- Job: the last gear of a two-stage reducer. It drives the output shaft of a small conveyor drive.
- Datum: the shaft shoulder, 30 mm across, that the wheel's front face bears on.
- Shaft: seat 22.02 mm; key 6 x 6 x 25, standing 2.5 mm proud, its middle 14 mm behind the datum.
- Behind: a spacer, 27 mm outside, bears on the wheel 28 mm from the datum.
- Mating pinion: 15 teeth, module 1.25, 20° pressure angle, 15° right-hand helix, profile shift +0.3, teeth thinned 0.08 mm. It spans from 1 mm ahead of the datum to 17 mm behind. Its axis is 44 mm away.
- Speeds: pinion 482 rpm, wheel 136 rpm.
- Load: 26 N m continuously, about double at starts.
- Backlash 0.1 to 0.2 mm. Splashed with mineral oil.
- The wheel enters through a 75 mm round window.
- 5,000 a year.

The speeds ask for a ratio of 3.53, and at 44 mm centres that means 53 teeth. A shift of -0.3 balances the pinion's. The tips come to 70.3 mm, which passes the window.

The teeth are 16 mm wide, so the pinion overlaps them by 1 mm at each end and small axial errors don't shorten the contact. Thinning them by 0.08 mm brings the backlash to 0.16.

The key needs more length than the teeth give, so a 38 mm hub runs on behind them to the spacer, 28 mm in all. It leaves 4.9 mm over the keyway's corners. The key flank carries 26 N m / 11 mm = 2,360 N on 19 x 2.5 mm, about 50 MPa. A 1 mm fillet joins hub and rim.

The tooth force is about 760 N, too much contact pressure for tempered steel. The wheel is therefore 16MnCr5: turned from 72 mm bar, broached, hobbed, shaved and case-hardened. The bore is ground last, to 22.00 mm for a press fit.

The model, in CadQuery:

```python
"""Output wheel."""

import math
import cadquery as cq

KEYS = {4: (2.5, 1.8), 5: (3, 2.3), 6: (3.5, 2.8)}  # DIN 6885: depth in shaft and in hub
KEY_PLAY = 0.06  # hub keyways D10
HELIX, PRESSURE, BACKLASH = 15, 20, 0.08  # each gear's teeth are thinned by the backlash
module, teeth, shift, hand, x, width = 1.25, 53, -0.3, -1, 48, 16
SPACER_X = 76
bore, key, d, start, end = 22, 6, 38, x, SPACER_X
HUB_FILLET = 1


def tan(degrees):
    return math.tan(math.radians(degrees))


def polar(radius, degrees):
    return radius * math.cos(math.radians(degrees)), radius * math.sin(math.radians(degrees))


pitch_radius = module * teeth / 2 / math.cos(math.radians(HELIX))
tip_radius = pitch_radius + module * (1 + shift)
twist = math.degrees(hand * width * tan(HELIX) / pitch_radius)


def toothed():
    """Helical involute teeth from z = 0, where one of them points along x."""
    pitch, tip, step = pitch_radius, tip_radius, 360 / teeth
    root, transverse = tip - 2.25 * module, math.atan(tan(PRESSURE) / math.cos(math.radians(HELIX)))
    base = pitch * math.cos(transverse)
    at_base = (math.pi / 2 + 2 * shift * tan(PRESSURE)) / teeth - BACKLASH / 2 / pitch + math.tan(transverse) - transverse

    def half_tooth(radius):
        roll = math.acos(min(base / radius, 1))
        return math.degrees(at_base - math.tan(roll) + roll + (0.2 * module / root if radius == root else 0))

    radii = [root, *[root + share * (tip - root) for share in (0.12, 0.3, 0.5, 0.75)], tip]
    section = cq.Workplane("XY")
    for middle in (i * step for i in range(teeth)):
        rising, falling = ([polar(r, middle + side * half_tooth(r)) for r in radii] for side in (-1, 1))
        section = (
            section.spline(rising)
            .threePointArc(polar(tip, middle), falling[-1])
            .spline(falling[::-1])
            .threePointArc(polar(root, middle + step / 2), polar(root, middle + step - half_tooth(root)))
        )
    return section.close().twistExtrude(width, twist)


boss = cq.Workplane("XY", origin=(0, 0, start - x)).circle(d / 2).extrude(end - start)
keyway = cq.Workplane("XY").box(
    bore / 2 + KEYS[key][1],
    key + KEY_PLAY,
    4 * (end - start),
    centered=(False, True, True),
)

wheel = (
    toothed()
    .union(boss)
    .edges(cq.selectors.NearestToPointSelector((0, 0, width)))
    .fillet(HUB_FILLET)
    .cut(cq.Workplane("XY").circle(bore / 2).extrude(2 * (end - start), both=True))
    .cut(keyway)
)

result = wheel
```
